The rear frame of a quadcopter is a cast box, open below, and this part closes one rear corner against twist when a rotor 690 mm outside the corner lifts 242 N. In plan, with x from the centreline and y rearward from the middle of the four rotors, the frame's rim offers M5 threads at (117, 233.5), (140, 178), (148.5, 151.5), (179, 153) and (152, 233), and a cable notch cuts its front wall (y = 146) from x = 154 to 171. The part must stay behind that wall and out of the battery bay (inboard of (134, 146), (134, 205) and (104, 240)), the leg bracket (outboard of a line through (205, 147), (146, 209) and (163, 225)) and the tail cover, whose edge runs through (104, 240), (146, 240) and (166, 262); it meets rain and fertiliser, and both corners of 20,000 aircraft need one.

The rotor puts 242 N x 0.69 m = 167 N m into the corner, and an open box twists easily. A flat sheet screwed across the opening carries the shear in its own plane.

I use 2 mm 6061-T6, stamped and anodised. With no bends or countersinks the plate can be turned over for the other side, so one die makes all 40,000.

The outline fills the free area and keeps about 1 mm from the leg bracket. Two screws stand 30 mm apart on either side of the cable notch, so the plate bridges the gap in the wall. The holes are 5.3 mm, only 0.3 over the screws, which limits slip before the plate takes load. Corners have a 3 mm radius.

Between battery bay and bracket only a neck of about 12 mm is left. That is the weak spot, and the thickness has to be proved in a load test of the whole frame.

The part in CadQuery (millimetres):

```python
"""Rear floor plate."""

import cadquery as cq

ROTOR_X, ROTOR_Y, ROTOR_Z = 702.5, 657.5, 642  # middle of each bell's rim
ARM_LENGTH = 640  # stop face of the hinge to the motor's axis
SWEEP, RISE, LEAN = 43, 1, 4
FORK_LENGTH = 50
BELL_RIM_Z = 84
REAR_LOBE = 146
REAR_BAY = 240
BAY_HALF = 134
PLATE_T = 2  # floor plates close the frames' corners against the twist of the arms
PLATE_SCREWS = [(117, 233.5), (140, 178), (148.5, 151.5), (179, 153), (152, 233)]
ORIGIN = (0, 0, 0)
X = (1, 0, 0)
Y = (0, 1, 0)
Z = (0, 0, 1)


def head_place():
    return (
        cq.Location((ROTOR_X, ROTOR_Y, ROTOR_Z))
        * cq.Location(ORIGIN, Z, SWEEP)
        * cq.Location(ORIGIN, Y, -RISE)
        * cq.Location(ORIGIN, X, LEAN)
        * cq.Location((0, 0, -BELL_RIM_Z))
    )


def arm_place():
    return head_place() * cq.Location(ORIGIN, X, -LEAN) * cq.Location((-ARM_LENGTH, 0, 0))


def pad_place():
    """Plumb under the middle of the fork's base; x points outward."""
    x, y, _ = (arm_place() * cq.Location((-FORK_LENGTH, 0, 0))).toTuple()[0]
    return cq.Location((x, y, 0), Z, SWEEP)


def round_socket():
    """The edge of a floor plate where it passes the left leg socket."""
    place = pad_place()
    return [(place * cq.Location((x, y, 0))).toTuple()[0][:2] for x, y in ((-25, -40), (-25, 47), (-1, 47))]


PLATE_OUTLINE = [
    (104.5, REAR_BAY - 0.5),
    (BAY_HALF, 205),
    (BAY_HALF, REAR_LOBE),
    *round_socket(),
    (165.5, 260),
    (146.5, REAR_BAY - 0.5),
]
PLATE_ROUND, PLATE_HOLE = 3, 5.3

result = (
    cq.Workplane("XY")
    .polyline(PLATE_OUTLINE)
    .close()
    .extrude(PLATE_T)
    .edges("|Z")
    .fillet(PLATE_ROUND)
    .faces(">Z")
    .workplane(origin=(0, 0, PLATE_T))
    .pushPoints(PLATE_SCREWS)
    .hole(PLATE_HOLE)
)
```
